A floor robot charges by parking over two sprung rollers. Each pole needs a contact in its belly, 200,000 a year in all.

Measured from the middle of the contact's bed, at the underside of the plastic carrier:
- The bed is 4.8 mm wide and 18 mm long, in a carrier 1.6 mm thick. Its floor lies 0.2 mm up. At each end a slot goes right through, from 8.1 to 9.1 mm out.
- The roller is 5.2 mm across and 3.2 mm wide. It runs in lengthwise, presses with about 0.9 N, and must touch before the carrier does.
- A wire is soldered on above the carrier, where the room ends 6 mm up, at the battery.
- Current: 2 A at 5 V.
- Mopped floors, dust, and several dockings a day for years.

The contact has to show below, take a wire above and stay put between. A strip bent into a flat U does the first two: its face lies in the bed, and its two ends rise through the slots. The ends are straight and loose in the slots, so they would let it drop out; glue between strip and bed holds it. Brass C260 bends easily, carries 2 A without noticeable heat and takes solder. At this number a progressive die is the cheap way to make it.

The strip is 0.4 mm thick on a bed 0.2 mm deep, so the face stands 0.2 mm proud and the roller meets metal first. It is 4.6 mm wide, which leaves the 3.2 mm roller 0.7 mm of sideways error each way. The inner bend radius equals the thickness, and the rounded ends lead the roller on.

The ends rise 4.2 mm from the contact face, well above the 1.6 mm carrier, so the iron stays off the plastic. Nickel with gold over it keeps the face from tarnishing on damp floors.

CAD program (build123d, mm):

```python
"""Charging pad. z = 0 is its contact face, 0.2 below the carrier's underside."""

import math
from build123d import *

PAD_W = 4.6
PAD_L = 18
PAD_T = 0.4
PAD_TAB = 4.2
PAD_BEND = 0.4


def bent_strip(points, t, r, w):
    """Sheet, t thick and w wide along y, bent along a middle line (x, z) with inner radius r."""
    with BuildPart() as strip:
        with BuildSketch(Plane.XZ):
            with BuildLine():
                FilletPolyline(*points, radius=r + t / 2)
                offset(amount=t / 2, side=Side.BOTH)
            make_face()
            for end, before in ((points[0], points[1]), (points[-1], points[-2])):
                way = Vector(end) - Vector(before)
                with Locations(Pos(end) * Rot(0, 0, math.degrees(math.atan2(way.Y, way.X)))):
                    Rectangle(t, 1.2 * t, align=(Align.MIN, Align.CENTER), mode=Mode.SUBTRACT)
        extrude(amount=w / 2, both=True)
    return strip.part


PAD_LINE = [((PAD_T - PAD_L) / 2, PAD_TAB), ((PAD_T - PAD_L) / 2, PAD_T / 2), ((PAD_L - PAD_T) / 2, PAD_T / 2), ((PAD_L - PAD_T) / 2, PAD_TAB)]

with BuildPart() as pad:
    add(bent_strip(PAD_LINE, PAD_T, PAD_BEND, PAD_W))

result = pad.part
```
